Foot and left-hand support of a tilting rotary table; 300 a year. Datum: machine table z = 0, tilt axis along x at y = 0, z = 175 mm.

- Machine: one 14 mm T-slot along y at x = 0, M12 T-bolts.
- Left trunnion: 64 mm, between x = −196 (lock disc) and −166 (head).
- Gear housing on the plane x = 166. M10 screws at (y, z): (−141, 133), (−86, 72), (−86, 24), (−161, 18), (3, 24), (72, 22), (91, 75), (104, 24). 8 mm dowels: (−159, 70), (86, 100).
- Head sweeps radius 78 about the axis, 100 for |x| < 78, and 92 for x = 152 to 166 (scale ring).
- Upright, a 320 mm table fills y = 44 to 80 and a 296 mm drum y = −28 to 44.
- Level, the head's underside reaches z = 132 at the front. The head's 94 mm dial overhangs the front of the cheek and comes down to z = 128.5.
- 18 mm stop pads face up at (29, −151, 129) and rearward at (29, −46, 47).
- Lower hook head: x 136 to 152, z 59 to 94, 24 wide.
- 2 kN cutting force, coolant, chips; hoisted by M10 eyes.

The shape is a hollow box with one tall cheek, and it must damp cutting vibration. Sand-cast iron suits that at 300 a year. The casting is stress relieved before machining.

- The core leaves front and back walls of about 15 mm and is open at the foot.
- The cheek is 30 mm thick, which fills the space between head and lock disc.
- The deck stands at 128 mm, 4 mm below the head. The front of the cheek stops at 126 mm, 2.5 mm below the dial.
- The cradle clears the head by 9 mm at radius 78 and by about 3 mm at radius 100. Its right end opens to radius 103, 11 mm clear of the scale ring.
- The upright table reaches down to z = 15, so the well is open below. At ledge height it is about 175 mm wide, where the table's chord is 144 mm. Two 36 × 12 mm tunnels drain it to the rear.
- Ledges 32 mm thick carry one open 16 mm slot each. These and the 14 × 5 mm key groove share x = 0, so one machine slot serves all.
- Foot and ledges carry 3 mm of stock; drafted walls stay as cast, except both faces of the cheek and the plane for the gear housing. On the cheek's outer face the draft leaves 7.5 mm at the foot and 3 mm at the top, where the lock disc bears; on its inner face it leaves at least 2.5 mm. The housing's plane has 7 mm at the foot, 4 mm at the deck and 3 mm at the top of the upper screw's boss. With 6 mm at the foot of both, the draft would leave only 1.5 mm at the top of the cheek and 2 mm at the top of the boss, which may not clean up.

The part in build123d (millimetres):

```python
"""Base."""

from functools import cache
from math import acos, atan2, cos, hypot, radians, sin, tan
from build123d import *

DRAFT, STOCK = 1.2, 3
CLOSE = 0.03
TIGHT = 0.02
PITCH = {3: 0.5, 4: 0.7, 5: 0.8, 6: 1, 8: 1.25, 10: 1.5, 12: 1.75, 20: 1, 38: 1.5}
OILWAY_D = 5
BREAK = 0.5
CENTRE_H = 175
SPAN = 166
CHEEK_X = -196
FRONT_Y, REAR_Y, DECK_Z, CHEEK_R = -175, 125, 128, 75
LEDGE_X, LEDGE_Y, LEDGE_Z, SLOT_W, SLOT_DEPTH = 157, (-213, 167), 32, 16, 26
KEYWAY_W, KEYWAY_DEPTH = 14, 5  # for keys in the machine's T-slot
CRADLE_R, WELL_Y, WELL_X = 87, -48, 88  # the upright table dips into a well that is open below
DRAIN_X, DRAIN_W, DRAIN_H = 58, 36, 12  # two tunnels lead from the well under the rear ledge
HOUSING_SCREWS = [(-141, 133), (-86, 72), (-86, 24), (-161, 18), (3, 24), (72, 22), (91, 75), (104, 24)]
HOUSING_DOWELS = [(-159, 70), (86, 100)]
EYE_X, EYE_Z, REAR_EYE_Z, EYE_BOSS, EYE_BOSS_D = 25, 85, 58, 12, 30
STOP_X, STOP_FRONT, STOP_REAR, PAD_D, PAD_T = 29, -151, 128, 18, 10
BOX_X = 129
BELLY_R = 96
TRUNNION_D = 64
LEFT_OIL_X = -179
RIGHT_OIL_X = 185
TILT_X = 216


def frame(origin, x, z):
    return Plane(origin, x_dir=x, z_dir=z).location


def on(place, points):
    return [place * Pos(*point) for point in points]


def level(z, down=False):
    """The plane at height z, looking up or down."""
    return Pos(0, 0, z) * Rot(180 * down, 0, 0)


def side(x):
    """The plane at x that looks to the right; its axes are y and z."""
    return Plane.YZ.offset(x).location


def shoulder(y, z):
    """Where the straight edge that rises from (y, z) runs into the round top of a cheek."""
    angle = atan2(z - CENTRE_H, y) + acos(CHEEK_R / hypot(y, z - CENTRE_H)) * (1 if y > 0 else -1)
    return CHEEK_R * cos(angle), CENTRE_H + CHEEK_R * sin(angle)


def rear_face(x, z):
    """A place on the sloping back of the cheek or housing."""
    y_top, z_top = shoulder(REAR_Y, 0)
    return frame((x, REAR_Y + (y_top - REAR_Y) * z / z_top, z), (1, 0, 0), (0, y_top, z_top - CENTRE_H))


FRONT_EYE = frame((EYE_X, FRONT_Y + 2 - EYE_BOSS, EYE_Z), (1, 0, 0), (0, -1, 0))
LEFT_EYE = rear_face((CHEEK_X - SPAN) / 2, REAR_EYE_Z)  # the lift also uses the front eye and one on the gear housing
TILT_OILERS = [Pos(x, 0, CENTRE_H) * Rot(-55, 0, 0) * level(CHEEK_R) for x in (LEFT_OIL_X, RIGHT_OIL_X, TILT_X)]  # both trunnions and the gears
PADS = [Pos(STOP_X, STOP_FRONT, DECK_Z + 1), frame((STOP_X, WELL_Y + 2, CENTRE_H - STOP_REAR), (1, 0, 0), (0, 1, 0))]


class Holes:
    """Like holes. The z of each place points out of the metal."""
    def __init__(self, places, d, depth, kind="drill", counterbore=None, countersink=None):
        self.places, self.d, self.depth = places, d, depth
        self.kind = kind  # drill, tap, ream or bore
        self.counterbore, self.countersink = counterbore, countersink

    @property
    def core(self):
        """Diameter and depth of the hole under a thread."""
        return round(self.d - PITCH[self.d], 1), self.depth + 3 * PITCH[self.d]

    @property
    def seats(self):
        """Where the screws' heads bear."""
        return [place * Pos(0, 0, -self.counterbore[1] if self.counterbore else 0) for place in self.places]


BASE_HOLES = {
    "cheek face": Holes([side(12 - SPAN) * Pos(0, CENTRE_H)], 2 * CRADLE_R - 4, 12 + CLOSE, "bore"),
    "trunnion": Holes([frame((CHEEK_X, 0, CENTRE_H), (0, 1, 0), (-1, 0, 0))], TRUNNION_D, -CHEEK_X - SPAN + 1, "bore"),
    "housing": Holes(on(side(SPAN), HOUSING_SCREWS), 10, 19, "tap"),
    "dowels": Holes(on(side(SPAN), HOUSING_DOWELS), 8 - TIGHT, 13, "ream"),
    "pads": Holes(PADS, PAD_D, PAD_T, "bore"),
    "eye face": Holes([FRONT_EYE * level(STOCK)], 40, STOCK, "bore"),
    "front eye": Holes([FRONT_EYE], 10, 20, "tap"),
    "rear eye": Holes([LEFT_EYE], 10, 22, "tap", (26, 2)),
    "keys": Holes(on(level(KEYWAY_DEPTH, True), [(0, -LEDGE_Y[0] - 42), (0, -LEDGE_Y[1] + 42)]), 6, 14, "tap"),
    "oiler": Holes(TILT_OILERS[:1], 6 - TIGHT, 7, "ream"),
    "oilway": Holes(TILT_OILERS[:1], OILWAY_D, CHEEK_R - TRUNNION_D / 2 + 1),
}


def outline(points, plane=Plane.XY):
    """A face through (u, v) or (u, v, corner radius)."""
    with BuildSketch(plane) as sketch:
        with BuildLine():
            Polyline([p[:2] for p in points], close=True)
        make_face()
        for u, v, *radius in points:
            if radius and radius[0]:
                fillet(sketch.vertices().sort_by_distance((u, v))[0], radius[0])
    return sketch.sketch


def half_section(points):
    """Half section of a turned piece, through (diameter, z), (diameter, z, chamfer) or (diameter, z, 0, radius)."""
    with BuildSketch(Plane.XZ) as sketch:
        add(Plane.XZ.to_local_coords(outline([(d / 2, z, *rest[1:]) for d, z, *rest in points], Plane.XZ)))
        for d, z, *rest in points:
            if rest and rest[0]:
                chamfer(sketch.vertices().sort_by_distance((d / 2, z))[0], rest[0])
    return sketch.sketch


def drill(table):
    for holes in table.values():
        steps = [(holes.d, holes.depth), holes.counterbore, holes.core if holes.kind == "tap" else None]
        with Locations(*[place * Pos(0, 0, 1) for place in holes.places]):
            for d, depth in filter(None, steps):
                Cylinder(d / 2, depth + 1, align=(Align.CENTER, Align.CENTER, Align.MAX), mode=Mode.SUBTRACT)
        if holes.countersink:
            with Locations(*holes.places):
                CounterSinkHole(holes.d / 2, holes.countersink / 2, holes.depth, 90)


def cut_box(low, high):
    with Locations(low):
        Box(*(b - a for a, b in zip(low, high)), align=Align.MIN, mode=Mode.SUBTRACT)


def faces_at(part, *places):
    return [face for place in places for face in part.faces().filter_by(Plane(place)) if abs(Plane(place).to_local_coords(face.center()).Z) < 0.001]


def rims(part, *places):
    """The square outside edges of the flat faces at some places, with the mouths of all but small holes."""
    edges = set()
    for face in faces_at(part, *places):
        down = face.normal_at() * -0.1
        for edge in (edge for wire in face.wires() if wire.length > 50 for edge in wire.edges()):
            if not all(part.is_inside(edge @ 0.5 + down + way * down.cross(edge % 0.5)) for way in (-2, 2)):
                edges.add(edge)
    return part.edges().filter_by(lambda edge: edge in edges)


def spot_face_rim(part, holes):
    return part.edges().filter_by(lambda edge: abs((edge @ 0.5 - holes.places[0].position).length - holes.counterbore[0] / 2) < 0.05)


def cheek_outline(x, front, foot):
    """The end view of a cheek: its front edge, round top and sloping back."""
    rise, fall = shoulder(*front[-1][:2]), shoulder(REAR_Y, 0)
    back = REAR_Y + (fall[0] - REAR_Y) * foot / fall[1]
    with BuildSketch(Plane.YZ.offset(x)) as sketch:
        with BuildLine():
            Polyline(fall, (back, foot), (FRONT_Y, foot), *front, rise)
            ThreePointArc(rise, (0, CENTRE_H + CHEEK_R), fall)
        make_face()
        for corner in front:
            fillet(sketch.vertices().sort_by_distance(corner)[0], 6)
    return sketch.sketch


def boss(place, d, length):
    """A round boss with machining stock on its face."""
    add(place * Solid.revolve(half_section([(0, -length), (d, -length), (d, STOCK - 1), (0, STOCK)]).face(), 360, Axis.Z))


def base_core():
    with BuildPart() as core:
        extrude(outline([(-160, -STOCK), (-62, -STOCK), (-65, 66, 8), (-94, 87, 30), (-107, 112, 6), (-156, 112, 8)], Plane.YZ), 200, both=True)
        extrude(outline([(-178, -STOCK), (138, -STOCK), (134, 112, 8), (-174, 112, 8)], Plane.XZ), 200, both=True, mode=Mode.INTERSECT)
    return core.part


@cache
def base_casting():
    foot, top, plate = -STOCK, CENTRE_H + CHEEK_R, LEDGE_Z + STOCK
    about_axis = Axis((0, 0, CENTRE_H), (1, 0, 0))
    at_axis = Plane.XY.offset(CENTRE_H)
    y, z = HOUSING_SCREWS[0]
    with BuildPart() as screw_boss:
        extrude(outline([(y - 16, DECK_Z - 2), (y + 16, DECK_Z - 2), (y + 13, z + 13, 10), (y - 13, z + 13, 10)], Plane.YZ), 200, both=True)
        extrude(outline([(BOX_X - 9, DECK_Z - 2), (SPAN + 3.8, DECK_Z - 2), (SPAN + STOCK, z + 14), (BOX_X + 6, z + 14)], Plane.XZ), 200, both=True, mode=Mode.INTERSECT)
    with BuildPart() as bed:
        extrude(outline([(FRONT_Y, foot), (WELL_Y + 1, foot), (WELL_Y - 2, DECK_Z), (FRONT_Y + 4, DECK_Z, 3)], Plane.YZ), 200, both=True)
        extrude(outline([(-SPAN - 30, foot), (SPAN + 7, foot), (SPAN + STOCK + 1, DECK_Z), (-SPAN, DECK_Z), (-SPAN - 14, 90)], Plane.XZ), 200, both=True, mode=Mode.INTERSECT)
        add(screw_boss.part)
        revolve(outline([(-200, 0), (-200, CRADLE_R), (-110, CRADLE_R, 5), (-104, BELLY_R + 7, 5), (100, BELLY_R + 7, 5), (106, CRADLE_R, 5), (126, CRADLE_R, 5), (132, BELLY_R + 7, 5), (200, BELLY_R + 7), (200, 0)], at_axis), about_axis, mode=Mode.SUBTRACT)
    with BuildPart() as end_wall:
        extrude(cheek_outline(130, [(FRONT_Y + 4, 112)], foot), 50, dir=(1, 0, 0))
        extrude(outline([(130, foot), (SPAN + 7, foot), (SPAN + STOCK + 1.4, 112), (130, 112)], Plane.XZ.offset(-WELL_Y + 10)), -200, mode=Mode.INTERSECT)
        revolve(outline([(100, 0), (100, 240), (132, 240), (140, 117, 8), (151, BELLY_R + 7, 4), (200, BELLY_R + 7), (200, 0)], at_axis), about_axis, mode=Mode.SUBTRACT)
    with BuildPart() as cheek:
        extrude(cheek_outline(CHEEK_X - 10, [(FRONT_Y + 4 * 129 / 131, 126), (-100, 126)], foot), 60, dir=(1, 0, 0))
        extrude(outline([(CHEEK_X - 7.5, foot), (8 - SPAN, foot), (2.5 - SPAN, top + 1), (CHEEK_X - STOCK, top + 1)], Plane.XZ), 200, both=True, mode=Mode.INTERSECT)
    with BuildPart() as casting:
        extrude(outline([(x, y, 5) for x, y in ((-LEDGE_X, LEDGE_Y[0]), (LEDGE_X, LEDGE_Y[0]), (LEDGE_X, LEDGE_Y[1]), (-LEDGE_X, LEDGE_Y[1]))], Plane.XY.offset(foot)), plate - foot, taper=DRAFT)
        extrude(outline([(-SPAN, WELL_Y - 6), (0, WELL_Y - 6), (0, REAR_Y - 2), (-SPAN, REAR_Y - 2)], Plane.XY.offset(foot)), plate - foot, taper=DRAFT)
        extrude(outline([(-WELL_X, WELL_Y + 4, 12), (WELL_X, WELL_Y + 4, 12), (WELL_X, 116, 12), (-WELL_X, 116, 12)], Plane.XY.offset(plate)), foot - plate, taper=3, mode=Mode.SUBTRACT)
        add([bed.part, end_wall.part, cheek.part])
        add(base_core(), mode=Mode.SUBTRACT)
        boss(FRONT_EYE, EYE_BOSS_D, EYE_BOSS + 4)
        fillet(casting.edges(Select.NEW), 3)
    return casting.part


LEDGE_CUTS = [((-200, -220, LEDGE_Z), (200, FRONT_Y - 1, 50)), ((-200, REAR_Y + 2, LEDGE_Z), (200, 180, 50))]
CHEEK_CUT = ((-SPAN - CLOSE, -180, DECK_Z), (-150, 130, 260))
KEYWAY_CUT = ((-KEYWAY_W / 2, -220, -1), (KEYWAY_W / 2, 180, KEYWAY_DEPTH))
DRAIN_CUTS = [((x - DRAIN_W / 2, 100, -1), (x + DRAIN_W / 2, 180, DRAIN_H)) for x in (-DRAIN_X, DRAIN_X)]
HOOK_ROOM, HOOK_ROOM_X = [(-16, 54, 8), (16, 54, 8), (16, 100, 8), (-16, 100, 8)], 132  # for the lower hook's head
BASE_FACES = [level(0, True), level(DRAIN_H, True), level(LEDGE_Z), side(CHEEK_X), side(-SPAN - CLOSE), side(SPAN), FRONT_EYE,
              *(frame((0, y, 0), (1, 0, 0), (0, 1, 0)) for y in (LEDGE_CUTS[0][1][1], LEDGE_CUTS[1][0][1])),
              *(frame((0, y, -STOCK), (1, 0, 0), (0, y, abs(y) * tan(radians(DRAFT)))) for y in LEDGE_Y)]

with BuildPart() as base:
    add(base_casting())
    split(bisect_by=Plane.XY)
    split(bisect_by=Plane.YZ.offset(CHEEK_X))
    split(bisect_by=Plane.YZ.offset(SPAN), keep=Keep.BOTTOM)
    for box in (*LEDGE_CUTS, CHEEK_CUT, KEYWAY_CUT, *DRAIN_CUTS):
        cut_box(*box)
    extrude(outline(HOOK_ROOM, Plane.YZ.offset(HOOK_ROOM_X)), 40, dir=(1, 0, 0), mode=Mode.SUBTRACT)
    with BuildSketch():
        with Locations(*[(0, y) for y in LEDGE_Y]):
            SlotOverall(2 * SLOT_DEPTH, SLOT_W, rotation=90)
    extrude(amount=LEDGE_Z, mode=Mode.SUBTRACT)
    drill(BASE_HOLES)
    chamfer(rims(base.part, *BASE_FACES) + spot_face_rim(base.part, BASE_HOLES["rear eye"]), BREAK)

result = base.part
```
